This plate closes the back of a reversible air motor's 73 mm chamber at 7 bar, holds the rear bearing, and must bring air from whichever port is live to the space under the vanes until they pass 47° below horizontal (3,000 a year). From its chamber-side face and the shaft axis, the 32 × 10 mm bearing starts 8.5 mm out, the shaft neck is 16 mm, an M36 × 1.5 cap with a 43 mm flange seats at 29 mm, and the vanes' end corners never come nearer the shaft than 16 mm in rotor slots 5.1 mm wide. The chamber's axis lies 3.5 mm below the shaft; about it are six M5 × 12 socket screws at 43 mm radius, every 60° from 0°, reaching 7.5 mm into the body, and two 5 m6 dowels at 44.5 mm, 200° and 340°, standing 7 mm out, while port air lies along the chamber wall on both sides, around 30° and 150°.

Two jobs share this plate: a true bearing seat and an air feed. It is sand cast in grey iron, turned, milled, threaded and drilled, and its inner face is ground.

On each side a 3 mm passage runs in from the rim, 6 mm above the inner face. One 2.5 mm hole joins it to the chamber and another to a curved groove, 3 mm wide and 2 mm deep, at 17.5 mm radius. There the groove opens under the vanes' end corners. The two sides mirror each other, so one lifts the vanes while the other vents them. M8 × 1 taper plugs close the passages; their threads are wider than the 8.5 mm plate can hold, so each has a 12.5 mm boss.

The 46 mm hub holds the 32.015 mm bearing seat with the cap's thread beyond it, so the bearing goes in from behind. Ribs join hub and rim. The screw seats are 17 mm notches open to the rim, with 4.5 mm of iron under the heads.

The model, in CadQuery:

```python
"""Rear plate. The inner face lies on z = 0."""

import cadquery as cq
from math import cos, radians, sin, tan

M8X1 = (8, 1, 7)
CAP_THREAD = (36, 1.5, 34.5)
REAR_BEARING = (12, 32, 10)
POCKET_PLAY = 0.015
DOWEL_SLIP_HOLE = 5.02
PLUG_MOUTH = 0.2
DROP = 3.5  # body, bore and plates lie this far below the shaft
BORE_D = 73
DRAFT, EDGE_R, BLEND_R = 2, 1, 3
SCREW_R, SCREW_ANGLES = 43, range(0, 360, 60)
SCREW_CLEAR = 5.5
DOWEL_R, DOWEL_ANGLES = 44.5, (200, 340)
MOUTH = 0.4  # countersink of tapped holes, a side
REAR_D, REAR_T, REAR_GRIP, NOTCH_D = 100, 8.5, 4.5, 17
RIBS = ((90, 11, 13), (37, 16, 11), (143, 16, 11))  # angle, width, height
FEED_ANGLES, FEED_Z, FEED_BOSS_D = (30, 150), 6, 12.5
FEED_D, FEED_HOLE, FEED_IN, FEED_OUT = 3, 2.5, BORE_D / 2 - 1.5, 19  # passage, and its two holes from the bore's centre
FEED_GROOVE_R, FEED_GROOVE_DEPTH = 17.5, 2
FEED_ARCS = ((-34, 45), (135, 214))  # open to a vane until it has taken up its load
PLUG_TAP, PLUG_DRILL = 10, 12
REAR_HUB_D, REAR_HUB_H = 46, 29
REAR_FLOOR, REAR_SEAT, REAR_RELIEF_D, REAR_WALL = 8.5, REAR_BEARING[2], 25, 3.5
RUNOUT_W = 2.5
RUNOUT_IN_D = 36.5
REAR_NECK_D = 16
SHAFT_CLEAR = 1


def polar(r, angles, y=0):
    return [(r * cos(radians(a)), y + r * sin(radians(a))) for a in angles]


def lean(height):
    """What the castings' draft takes off over a height."""
    return height * tan(radians(DRAFT))


def point(d):
    """Length of a 140 degree drill's point."""
    return d / 2 * tan(radians(20))


def turned(*outline):
    """The solid that an outline of (radius, z) sweeps about Z."""
    return cq.Workplane("XZ").polyline(outline).close().revolve(360, (0, 0, 0), (0, 1, 0))


def arc_slot(r, start, end, width, depth):
    """A round-ended slot along an arc about the origin."""
    angles = (start, (start + end) / 2, end)
    outer = polar(r + width / 2, angles)
    inner = polar(r - width / 2, angles)
    return (
        cq.Workplane("XY")
        .moveTo(*outer[0])
        .threePointArc(outer[1], outer[2])
        .tangentArcPoint(inner[2], relative=False)
        .threePointArc(inner[1], inner[0])
        .tangentArcPoint(outer[0], relative=False)
        .close()
        .extrude(depth)
    )


def drilled(d, depth):
    """A drilled hole that runs down from z = 0."""
    return turned((0, 0), (d / 2, 0), (d / 2, -depth), (0, -depth - point(d)))


def tapped(thread, tap_depth, drill_depth, mouth=MOUTH):
    """A countersunk, tapped blind hole that runs down from z = 0."""
    r, core = thread[0] / 2, thread[2] / 2
    return turned((0, 0), (r + mouth, 0), (r, -mouth), (r, -tap_depth), (core, -tap_depth),
                  (core, -drill_depth), (0, -drill_depth - point(2 * core)))


def rib_limit():
    """Ribs and bosses stand on the rear plate's back and end just inside its rim."""
    r, foot = REAR_D / 2 - 0.3, REAR_T - EDGE_R
    return turned((0, foot), (r - lean(foot), foot), (r - lean(REAR_HUB_H), REAR_HUB_H),
                  (0, REAR_HUB_H)).translate((0, -DROP, 0))


def rear_plate_blank():
    blank = (
        turned((0, 0), (REAR_D / 2, 0), (REAR_D / 2 - lean(REAR_T), REAR_T), (0, REAR_T))
        .faces(">Z").edges().fillet(EDGE_R)
        .translate((0, -DROP, 0))
    )
    for angle, width, height in RIBS:
        rib = (
            cq.Workplane("XY", origin=(0, -DROP, REAR_T - EDGE_R))
            .transformed(rotate=(0, 0, angle))
            .center(REAR_D / 4, 0)
            .rect(REAR_D / 2, width)
            .extrude(height - REAR_T + EDGE_R, taper=5)
            .intersect(rib_limit())
            .faces(">Z").edges().fillet(EDGE_R)
        )
        blank = blank.union(rib)
    for mouth in feed_mouths():
        boss = cq.Workplane(mouth).circle(FEED_BOSS_D / 2).extrude(FEED_OUT - REAR_D / 2)
        blank = blank.union(boss.intersect(rib_limit()))
    hub = REAR_HUB_D / 2 + lean(REAR_HUB_H - REAR_T)
    profile = (
        cq.Sketch()
        .polygon([(0, REAR_T - 1), (hub + 2 * BLEND_R, REAR_T - 1), (hub + 2 * BLEND_R, REAR_T), (hub, REAR_T),
                  (REAR_HUB_D / 2, REAR_HUB_H), (0, REAR_HUB_H), (0, REAR_T - 1)])
        .vertices(cq.selectors.NearestToPointSelector((hub, REAR_T, 0)))
        .fillet(BLEND_R)
    )
    return blank.union(cq.Workplane("XZ").placeSketch(profile).revolve(360, (0, 0, 0), (0, 1, 0)))


def rear_pocket(thread_d):
    """The cap's thread, the bearing's seat, relief for the inner ring, and the shaft's hole."""
    thread, seat, relief, hole = thread_d / 2, (REAR_BEARING[1] + POCKET_PLAY) / 2, REAR_RELIEF_D / 2, (REAR_NECK_D + SHAFT_CLEAR) / 2
    mouth, step = CAP_THREAD[0] / 2 + MOUTH, REAR_FLOOR + REAR_SEAT
    return [(mouth, REAR_HUB_H), (thread, REAR_HUB_H - mouth + thread), (thread, step), (seat + 0.5, step), (seat, step - 0.5),
            (seat, REAR_FLOOR), (relief, REAR_FLOOR), (relief, REAR_WALL), (hole, REAR_WALL), (hole, 0)]


def feed_mouths():
    """Where the two passages enter the rear plate's rim, with Z outward."""
    return [cq.Plane(origin=(x, y - DROP, FEED_Z), xDir=(0, 0, 1), normal=(x, y, 0)) for x, y in polar(REAR_D / 2, FEED_ANGLES)]


def feed_holes():
    """In the inner face: from the chamber into each passage, and from there into its groove."""
    return polar(FEED_IN, FEED_ANGLES, -DROP) + polar(FEED_OUT, FEED_ANGLES, -DROP)


plate = rear_plate_blank().cut(turned((0, REAR_HUB_H), *rear_pocket(CAP_THREAD[0]), (0, 0)))
plate = plate.cut(
    cq.Workplane("XY", origin=(0, 0, REAR_FLOOR + REAR_SEAT)).circle(RUNOUT_IN_D / 2).extrude(RUNOUT_W)
)

back = cq.Workplane("XY", origin=(0, 0, REAR_HUB_H))
plate = (
    plate.copyWorkplane(back)
    .pushPoints(polar(SCREW_R, SCREW_ANGLES, -DROP))
    .cboreHole(SCREW_CLEAR, NOTCH_D, REAR_HUB_H - REAR_GRIP)
)
plate = (
    plate.copyWorkplane(back)
    .pushPoints(polar(DOWEL_R, DOWEL_ANGLES, -DROP))
    .hole(DOWEL_SLIP_HOLE)
)

for mouth in feed_mouths():
    plate = plate.cut(cq.Workplane(obj=tapped(M8X1, PLUG_TAP, PLUG_DRILL, PLUG_MOUTH).val().moved(mouth.location)))
    plate = plate.cut(cq.Workplane(obj=drilled(FEED_D, REAR_D / 2 - FEED_OUT).val().moved(mouth.location)))
for x, y in feed_holes():
    plate = plate.cut(drilled(FEED_HOLE, FEED_Z).rotate((0, 0, 0), (1, 0, 0), 180).translate((x, y, 0)))
for start, end in FEED_ARCS:
    plate = plate.cut(arc_slot(FEED_GROOVE_R, start, end, FEED_D, FEED_GROOVE_DEPTH))

result = plate
```
